- Holds a forward-looking depth camera steady above a robot's chassis plate.
- Datum: the middle of the camera's flat back, projected down to the chassis's top.
- The camera's axis is 76 mm up and points forward. The camera is 52 mm wide, 44 mm high and 38 mm deep, with a lens that stands out 14 mm more in front, and weighs 130 g.
- Its back has two M3 threads, 18 mm either side of the axis. Its lead leaves in the middle between them.
- Two screw ends stand 2.5 mm out of the chassis, 6 mm ahead of the datum and 16 mm either side.
- Battery parts begin 33 mm behind the datum.
- The chassis is a 4 mm steel plate, with two M4 threads 20 mm behind the datum and 14 mm either side.
- The robot rolls over sills and carpet, and the camera must not nod.
- Dry, behind a shell; 1,500 a year.

One right-angle bend does this job: a wall for the camera and a foot on the chassis. I cut and bend it from 3 mm aluminium 5052, which bends well and needs no coating in a dry place.

The foot points backward, because screw ends stand in front. It reaches 30 mm behind the camera's back and so stays clear of the battery parts. Two M4 screws hold it, 20 mm behind the datum.

The wall is 50 mm wide, just hidden by the camera, and 92 mm high. Clamped at its root, its stiffness at the camera's axis would be 3 × 70,000 × 112 / 76³ = 54 N/mm. But the screws sit 20 mm behind it, and when the camera swings back the foot bends too, which leaves 70,000 × 112 / (76³ / 3 + 76² × 20) = 30 N/mm. With the camera on it, that puts the first swing near 70 Hz, still far above the slow knocks from sills. The static droop is about 0.01 degree.

Two 3.4 mm holes take the camera's screws. An 18 mm hole between them passes the lead straight back.

The model, in build123d:

```python
"""Camera bracket."""

from build123d import *

CAMERA_Z = 180


def pairs(*spots):
    """Each spot and its mirror image across the middle plane."""
    return [(side * x, *rest) for x, *rest in spots for side in (1, -1)]


def shifted(spots, by):
    return [(x + by[0], y + by[1]) for x, y in spots]


CLEAR = {3: 3.4, 4: 4.5, 5: 5.5, 6: 6.6}  # ISO 273 clearance holes
CHASSIS_Z = 100
CHASSIS_T = 4
DECK_T = 3
CHASSIS_TOP = CHASSIS_Z + CHASSIS_T
CAMERA_BACK_Y, CAMERA_FEET, CAMERA_HOLES = -190, pairs((14, -170)), pairs((18, 0))
Y = Vector(0, 1, 0)
Z = Vector(0, 0, 1)


def rod(at, way, d, length):
    return Solid.make_cylinder(d / 2, length, Plane(at, z_dir=way))


def flange(heel, out, way, width, height, t):
    """A right-angle bend of inside radius t and its leg. heel: the middle of the line where the two outer faces would meet."""
    with BuildPart() as part:
        with BuildSketch(Plane(heel, x_dir=-out, z_dir=way.cross(out))):
            with Locations((2 * t, 2 * t)):
                Circle(2 * t)
                Circle(t, mode=Mode.SUBTRACT)
            Rectangle(2 * t, 2 * t, align=Align.MIN, mode=Mode.INTERSECT)
            with Locations((0, 2 * t)):
                Rectangle(t, height - 2 * t, align=Align.MIN)
        extrude(amount=width / 2, both=True)
        fillet(part.edges().filter_by(Axis((0, 0, 0), out)).group_by(Axis((0, 0, 0), way))[-1], 3)
    return part.part


def holes(spots, d):
    """Round holes in the sketch at hand."""
    with Locations(*spots):
        Circle(d / 2, mode=Mode.SUBTRACT)


def cross_holes(spots, d, way=Y):
    """Holes through the upright legs of the part at hand."""
    add([rod(Vector(spot) - way * 5, way, d, 10) for spot in spots], mode=Mode.SUBTRACT)


height = CAMERA_Z - CHASSIS_TOP
with BuildPart() as part:
    with BuildSketch() as foot:
        with Locations((0, 2 * DECK_T)):
            Rectangle(50, 24, align=(Align.CENTER, Align.MIN))
        fillet(foot.vertices().group_by(Axis.Y)[-1], 3)
        holes(shifted(CAMERA_FEET, (0, -CAMERA_BACK_Y)), CLEAR[4])
    extrude(amount=DECK_T)
    add(flange((0, 0, 0), -Y, Z, 50, height + 16, DECK_T))
    cross_holes([(x, 0, height + z) for x, z in CAMERA_HOLES], CLEAR[3])
    cross_holes([(0, 0, height)], 18)

result = part.part
```
